The gripping tool of a roll manipulator hangs on one post, which turns with it under the arm.

Datum: the lower flange's top face and the turning axis; x runs along the tool's beam.
- Lower end: a 260 × 100 mm flange.
- Upper end: a 120 mm round head, whose underside is 390.4 mm up.
- A brake housing stands still beside the post, 65 mm from the axis. The post turns past it without end.
- A cable runs down the inside into the beam. An 8 mm air hose leaves through the −y side, 233 mm up at x = −10 mm, in a grommet for a 25 mm hole.
- Worst load: 2.5 kN·m about y, when one end of the beam catches while lifting, with 3.0 kN of pull.
- Needed: 12 a year.

Square hollow section suits this job: it carries bending both ways, gives the lines a covered path and needs only a saw and a drill.

The brake housing limits the size. An 80 mm tube with 10 mm corners sweeps a radius of 52.4 mm, which leaves 12.6 mm. A 100 mm tube with 12 mm corners would sweep 65.7 mm and hit.

With a 5 mm wall the section modulus is about 33 cm³, so 2.5 kN·m gives 76 MPa. The pull adds about 2 MPa. S355 has ample reserve and welds well.

The hose hole is 25 mm, to suit the grommet. It lies in a side wall, where the stress is at most little more than half that at the edge. The hole can triple this at its rim: 3 × (43 + 2) gives 135 MPa at most, the highest stress in the post, and S355 yields only at 2.6 times that. The ends are sawn square to 390.4 mm.

The model, in CadQuery:

```python
"""Drop post."""

import cadquery as cq

ARM_Z = 1460
GROMMET = 25
FORK_T = 20
FORK_GAP = 204
HUB_L = 188
SPINDLE_FLANGE = (120, 20)
HUB_GAP = FORK_GAP / 2 + FORK_T - HUB_L / 2  # from the arm's hub down to the flange of the spindle that carries the post
DISC_PLATE = 6
DISC_STOCK = 0.2
DISC_T = DISC_PLATE - 2 * DISC_STOCK  # the brake disc on top of the post's head, ground on both faces
SWIVEL_Z = ARM_Z - HUB_L / 2 - HUB_GAP
DISC_Z = SWIVEL_Z - SPINDLE_FLANGE[1] - DISC_T
POST_HEAD_T = 30  # thick enough for blind threads over the post's wall
POST_TUBE = (80, 80, 5, 10)
BEAM_TUBE = (80, 120, 4, 8)
BEAM_Z = 800
BEAM_TOP = BEAM_Z + BEAM_TUBE[1] / 2
BEAM_PAD_T = 20
POST_FLANGE_T = 12
POST_Z = BEAM_TOP + BEAM_PAD_T + POST_FLANGE_T
POST_HOSE_Z = 1125


def tube(section, length):
    width, height, wall, radius = section
    bore = (
        cq.Workplane("XY")
        .rect(width - 2 * wall, height - 2 * wall)
        .extrude(length)
        .edges("|Z")
        .fillet(radius - wall)
    )
    return cq.Workplane("XY").rect(width, height).extrude(length).edges("|Z").fillet(radius).cut(bore)


POST_WAY = (-10, -POST_TUBE[1] / 2, POST_HOSE_Z - POST_Z)

result = (
    tube(POST_TUBE, DISC_Z - POST_HEAD_T - POST_Z)
    .copyWorkplane(cq.Workplane("XZ", origin=POST_WAY))
    .circle(GROMMET / 2)
    .cutBlind(-POST_TUBE[2])
)
```
